Undriven front wheels for an indoor model car need a rim, 200 a year, that carries a rubber tyre 9 mm wide with a free bore of 19.7 mm, to be stretched on. Measured inward from the wheel's outer face, its one 3 x 7 x 3 mm bearing lies from 1.5 to 4.5 mm, clamped by its inner ring between a screw head 5.7 mm in diameter and a fixed stub, which widens from 4.4 mm at the bearing to 5.6 mm at 5.9 mm and is 6 mm square from there on. The rim may not come off outward if the wheel is pulled; cornering pushes it inward with under 1 N, and a knock brings 38 N across the axle.

The bearing is the only thing that holds the wheel, so its seat does two jobs. A shoulder 0.9 mm thick behind the bearing keeps the rim from being pulled off outward. Cornering pushes the other way, off that shoulder, so the seat is reamed to 6.95 mm and grips the 7 mm ring by its press fit.

The shoulder's bore is 6.1 mm, which clears the stub. The hub ends at 5.4 mm, before the stub becomes square.

The rim is 20 mm outside, so the tyre stretches by 0.3 mm and is glued. Its wall is 0.9 mm. Seven spokes, 1.5 mm wide and 3 mm deep, join it to a 9.8 mm hub. The knock lands at the tyre's middle, 2.6 mm inward of the spokes' middle, so it bends a spoke as well as pressing on it. Even if one spoke took the whole knock, 38 N over 4.5 mm² would be 8.4 MPa, and 38 N x 2.6 mm over 2.25 mm³ would be 43.9 MPa: 52 MPa of compression on one side and 35 MPa of tension on the other. PLA breaks at about 50 MPa in tension and bears more in compression, so the spoke would hold, but without much to spare.

PLA is stiff and prints cleanly. It is printed solid, face down, with supports under the sunken spokes and the shoulder.

CAD program (FreeCAD, mm):

```python
"""Front rim."""

import FreeCAD as App
import Part
from FreeCAD import Vector

END_GAP = 0.2  # lead-in at the mouth of the bearing seat
LEAD_IN = 0.3
BEARING_D = 7
BEARING_W = 3
PRESS_SEAT_D = BEARING_D - 0.05  # a press fit, because cornering pushes the rim's shoulder away from the bearing
SHIELD_D = 6.1
WHEEL_W = 9
RIM_D, RIM_BORE, RIM_HUB_D = 20, 18.2, 9.8
SPOKES, SPOKE_W, SPOKE_DEPTH, SPOKE_SINK = 7, 1.5, 3, 0.4
FRONT_SCREW_SINK = 1.5
FRONT_SHOULDER = 0.9


def spoked_rim(hub_length):
    ring = Part.makeCylinder(RIM_D / 2, WHEEL_W)
    top_edge = [e for e in ring.Edges if e.BoundBox.ZMin > WHEEL_W - 0.01]
    ring = ring.makeChamfer(LEAD_IN, top_edge)
    ring = ring.cut(Part.makeCylinder(RIM_BORE / 2, WHEEL_W))
    hub = Part.makeCylinder(RIM_HUB_D / 2, hub_length)

    spoke_length = (RIM_BORE - RIM_HUB_D) / 2 + 0.6
    spoke_start = (RIM_HUB_D + RIM_BORE) / 4 - spoke_length / 2
    spoke = Part.makeBox(spoke_length, SPOKE_W, SPOKE_DEPTH, Vector(spoke_start, -SPOKE_W / 2, SPOKE_SINK))
    spokes = [spoke.rotated(Vector(0, 0, 0), Vector(0, 0, 1), i * 360 / SPOKES) for i in range(SPOKES)]
    return ring.multiFuse([hub] + spokes).removeSplitter()


def bearing_seat(d, depth, bore, through):
    """A seat that opens at z = 0, with its lead-in and its shoulder."""
    lead_in = Part.makeCone(d / 2 + END_GAP, d / 2, END_GAP)
    pocket = Part.makeCylinder(d / 2, depth - END_GAP, Vector(0, 0, END_GAP))
    return lead_in.multiFuse([pocket, Part.makeCylinder(bore / 2, through)]).removeSplitter()


seat = FRONT_SCREW_SINK + BEARING_W
rim = spoked_rim(seat + FRONT_SHOULDER)
rim = rim.cut(bearing_seat(PRESS_SEAT_D, seat, SHIELD_D, WHEEL_W))

result = rim.removeSplitter()
Part.show(result)
```
